Job: the rear half of the tilting housing of a drone's camera, 100,000 a year. It holds the tilt servo and keeps the camera module forward.

Datum: the tilt axis at mid-width; x to the servo's side, z up. The housing is split on the upright plane through this axis.

- Front half: a barrel 34 wide and 18 across. Two 1.4 x 5 screws come from it at (±14.4, z 5.6) and reach 3 mm past the split.
- Pivots: 6.2 mm stubs on the axis, from x ±13.2 outward.
- Servo: x -0.3 to 10.5, z ±3.1, reaching 4.2 mm behind the split.
- Camera module: 8.5 square at x -4.8, its back 4.4 mm ahead of the split.
- Bracket: cheeks 34.4 apart at the axis; a plate 8.6 above the axis, starting 3.5 behind it.

It tilts 90°, and two thin leads leave through the stub on the -x side.

A half cylinder about the tilt axis keeps its distance to the bracket at every angle, so I continue the front's 18 mm barrel. It is moulded in ABS with a 1.1 mm wall and drawn straight back from the split.

The pivots lie on the split plane. Each half therefore has half of a 6.4 mm hole at each end, and no slide is needed.

The servo sits in two 1.0 mm ribs, cut out 6.3 mm wide and 4.25 mm deep. That leaves 0.05 mm on each side and behind, so the servo's reaction goes into the housing. At 4.2 mm from the axis this play still lets the camera rock by about 0.7° each way, so a drop of silicone in the cradle must take it up when the housing is closed.

A 2 mm post behind the module reaches 4.4 mm past the split and touches its back. If the module's glue lets go, it still can't slide backward. The post stands below the lens axis.

Two 3.8 mm bosses take the screws, with pilot holes 4 mm deep for the 3 mm that enters. The space beside the ribs stays free for the leads.

The model, in FreeCAD:

```python
"""Camera back."""

import math
import FreeCAD as App
import Part
from FreeCAD import Vector

WALL = 1.1
THIN = 1.0  # the servo's ribs
DRAFT = 0.6
SKIN_DRAFT = 1
GAP = 0.1  # seams between mouldings
RUN = 0.2  # running play on a diameter
SMALL_SCREW = 1.4  # tapping screws
PILOT = {SMALL_SCREW: 1.1}
BOSS = {SMALL_SCREW: 3.2}
BARREL_R, BARREL_X = 9, 17
SNOUT_L = 11.5
FACE_T = 1
EYE_X = -4.8
CAMERA_SCREW = (14.4, 5.6)
STUB_D, STUB_X = 6.2, 13.2
SERVO, SERVO_AXIS, SERVO_X = (10.8, 13.5, 6.2), 4.2, -0.3  # 2 g servo
MODULE = (8.5, 5)

X, Y = Vector(1, 0, 0), Vector(0, 1, 0)


def slope(angle):
    return math.tan(math.radians(angle))


def prism(x0, x1, z0, z1, y0, y1, taper):
    """A rectangle at y0 extruded to y1, narrowing by the taper."""
    d = abs(y1 - y0) * slope(taper)
    low, high = (x0, x1, z0, z1), (x0 + d, x1 - d, z0 + d, z1 - d)
    if y1 < y0:
        y0, y1, low, high = y1, y0, high, low
    return Part.makeWedge(low[0], y0, low[2], high[2], high[0], low[1], y1, low[3], high[3], high[1])


def post(x, z, d, y0, y1, taper):
    """Round boss of diameter d at y0, narrowing toward y1."""
    height = y1 - y0
    return Part.makeCone(d / 2, d / 2 - height * slope(taper), height, Vector(x, y0, z), Y)


CAMERA_SCREWS = [CAMERA_SCREW, (-CAMERA_SCREW[0], CAMERA_SCREW[1])]


def barrel(depth=0):
    """The back half of the camera's barrel."""
    x, z = BARREL_X - depth, 1.5 * BARREL_R
    half = prism(-x, x, -z, z, 0, 2 * BARREL_R, SKIN_DRAFT)
    return half.common(Part.makeCylinder(BARREL_R - depth, 3 * BARREL_X, Vector(-1.5 * BARREL_X, 0, 0), X))


MODULE_BACK = SNOUT_L - FACE_T - WALL - MODULE[1]  # ahead of the tilt axis

part = barrel().cut(barrel(WALL))

# Bosses, the servo's cradle and the post behind the camera module
inside = barrel(THIN / 2)
additions = []
for x, z in CAMERA_SCREWS:
    boss = post(x, z, BOSS[SMALL_SCREW] + 0.6, 0, BARREL_R, -DRAFT)
    boss.rotate(Vector(x, 0, z), Y, math.copysign(90, x))  # its seam lies in the end wall
    additions.append(boss.common(inside))

servo = prism(SERVO_X, SERVO_X + SERVO[0], -SERVO[2] / 2 - 0.05, SERVO[2] / 2 + 0.05, SERVO_AXIS + 0.05, 0, -0.5)
for x in (SERVO_X + 3, SERVO_X + SERVO[0] - 3):
    rib = prism(x - THIN / 2, x + THIN / 2, -BARREL_R, BARREL_R, 0, BARREL_R, -0.5)
    additions.append(rib.cut(servo).common(inside))

additions.append(post(EYE_X, -2.6, 2, -MODULE_BACK, BARREL_R - WALL + GAP, -DRAFT))
part = part.multiFuse(additions).removeSplitter()

# Pilot holes for tapping screws, with a lead-in
for x, z in CAMERA_SCREWS:
    part = part.cut(Part.makeCylinder(PILOT[SMALL_SCREW] / 2, 4, Vector(x, 0, z), Y))
    part = part.cut(post(x, z, SMALL_SCREW + GAP, 0, 0.3, 45))

stub_l = BARREL_X + 1 - (STUB_X - 0.2)
for x in (STUB_X - 0.2, -BARREL_X - 1):
    part = part.cut(Part.makeCylinder((STUB_D + RUN) / 2, stub_l, Vector(x, 0, 0), X))

result = part.removeSplitter()
Part.show(result)
```
